Between the end of a robot's cross beam and the cast elbow that carries one of its arms, a 20 mm gap must be bridged by a piece that locates both. The beam ends in a 10 mm flange, 148 mm across, with a 64.3 mm bore, eight 9 mm holes from 22.5° on a 128 mm circle, reached only from behind, and at 0° and 180° on that circle a hole and a slot for 8 mm dowels; the elbow's face is 114 mm across, with a 68 mm bore 5 mm deep, six M8 threads from 0° on a 92 mm circle, and such dowel seats at 90° and 270°. It passes the arm's cables, fills a 169 mm round opening, open at the top, in the body panel, carries 210 N m at rest in any direction and 320 N of weight outdoors, and is needed 20 times a year.

Two bolt circles that would get in each other's way have to be joined in 20 mm. I turn a disc of 6061-T6 and drill it from both faces.

The elbow is fitted first. Six M8 screws enter from the beam's side, with their heads sunk 9 mm so that the flange can close over them. Ring and elbow then go to the beam together, and eight screws from behind the flange enter M8 threads in the ring. These threads are blind, so the outer face stays whole. At 210 N m the inner screws see about 4 × 210 / (6 × 0.092) = 1.5 kN each, which is light for M8.

Spigots 4 mm long enter the two neighbours. The one of 67.94 mm centres the elbow. The one of 64 mm has 0.3 mm of play in the flange's bore and locates nothing; there the dowels, which stand out 8 mm, enter first, and the one in the round hole sets the place. Two 8 mm dowels in each face fix the angle. The 52 mm bore passes the cables. At 166 mm outside, the ring leaves an even 1.5 mm to the panel.

The part in CadQuery (millimetres):

```python
"""Outrigger ring. The dark ring on the flank, between the cross beam and the elbow; z points outward from the beam's flange."""

import cadquery as cq

PITCH = {2: 0.4, 3: 0.5, 4: 0.7, 5: 0.8, 6: 1.0, 8: 1.25, 10: 1.5}  # ISO 261 coarse
CLEAR = {3: 3.4, 4: 4.5, 5: 5.5, 6: 6.6, 8: 9, 10: 11}  # ISO 273 medium
SPOT = {3: 6.5, 4: 8, 5: 10, 6: 11, 8: 15, 10: 18}  # DIN 974 counterbores
SLIP = 0.06
LEAD = 0.5
BEAM_END = 366
BEAM_FLANGE_T = 10
ROOT_PCD = 128
ROOT_PILOT = 64
RING_D, RING_FACE = 166, 396
ELBOW_BORE = 68
ELBOW_PCD = 92
DOWEL = (8, 16)

RING_T = RING_FACE - BEAM_END - BEAM_FLANGE_T

root_face = cq.Workplane(cq.Plane(origin=(0, 0, 0), xDir=(1, 0, 0), normal=(0, 0, -1)))
elbow_face = cq.Workplane("XY", origin=(0, 0, RING_T))

pilot = ELBOW_BORE - SLIP
ring = (
    cq.Workplane("XY")
    .circle(RING_D / 2)
    .extrude(RING_T)
    .faces("<Z").edges().chamfer(1)
    .faces(">Z").edges().chamfer(2)
    # pilots on both faces, and the bore through them
    .copyWorkplane(root_face).circle(ROOT_PILOT / 2).extrude(4)
    .copyWorkplane(elbow_face).circle(pilot / 2).extrude(4)
    .faces(">Z").workplane().hole(52)
    .faces("<Z or >Z").edges().chamfer(LEAD)
)

# counterbored screws into the elbow
ring = (
    ring.copyWorkplane(root_face)
    .polarArray(ELBOW_PCD / 2, 0, 360, 6)
    .cboreHole(CLEAR[8], SPOT[8], 9, RING_T)
)

# blind threads, each with its core hole three pitches deeper
ring = (
    ring.copyWorkplane(root_face)
    .polarArray(ROOT_PCD / 2, 22.5, 360, 8)
    .cboreHole(round(8 - PITCH[8], 1), 8, 12, 12 + 3 * PITCH[8])
)

# dowels to the root and to the elbow
ring = (
    ring.copyWorkplane(root_face)
    .polarArray(ROOT_PCD / 2, 0, 360, 2)
    .hole(DOWEL[0], DOWEL[1] / 2)
    .copyWorkplane(elbow_face)
    .polarArray(ELBOW_PCD / 2, 90, 360, 2)
    .hole(DOWEL[0], DOWEL[1] / 2)
)

result = ring
```
